We need the rails for two small carriages that slide towards each other and apart. Each carriage hangs on ball-bearing rollers between two parallel rails.

The rollers have U grooves for an 8 mm round rail. Measured from the middle of the machine, each rail is held in two blocks, one on either side, from 46 to 58 mm. Each block has an 8 mm H7 bore and a set screw at 52 mm. The outermost roller stands at 102 mm with the carriage in, and at 122 mm with it out, on both sides.

A hand resting on a carriage can put 25 N on one rail at 122 mm. It may sag 0.3 mm there. The carriages make some 3 million strokes a year, now and then splashed with salty liquid. Two rails to a machine, so 80 a year.

Rollers that run millions of strokes on a narrow track would wear a groove in soft steel. The rail is therefore bought shafting, 8 mm h6, hardened and ground, cut to length. Nothing on its running surface needs machining.

It is 304 mm long and reaches 152 mm each way, so the outermost roller keeps 30 mm of rail beyond it.

With 25 N at 122 mm the lever to the set screw is 70 mm: 25 × 70/50.3 = 35 MPa. Taken as simply held at the two screws, 104 mm apart, the rail sags 25 × 70² × 174/(3 × 205,000 × 201) = 0.17 mm, inside the 0.3 mm.

Both ends get a 0.5 mm chamfer so that the rail enters the reamed blocks without scraping. It is blackened; that is thin protection against salt, so it should be wiped and oiled.

CAD program (CadQuery, mm):

```python
"""Guide rod."""

import cadquery as cq

ROD_D = 8
ROD_HALF = 152
ROD_CHAMFER = 0.5

result = (
    cq.Workplane("XY")
    .circle(ROD_D / 2)
    .extrude(ROD_HALF, both=True)  # 8 h6 hardened shafting
    .faces("<Z or >Z")
    .edges()
    .chamfer(ROD_CHAMFER)
)
```
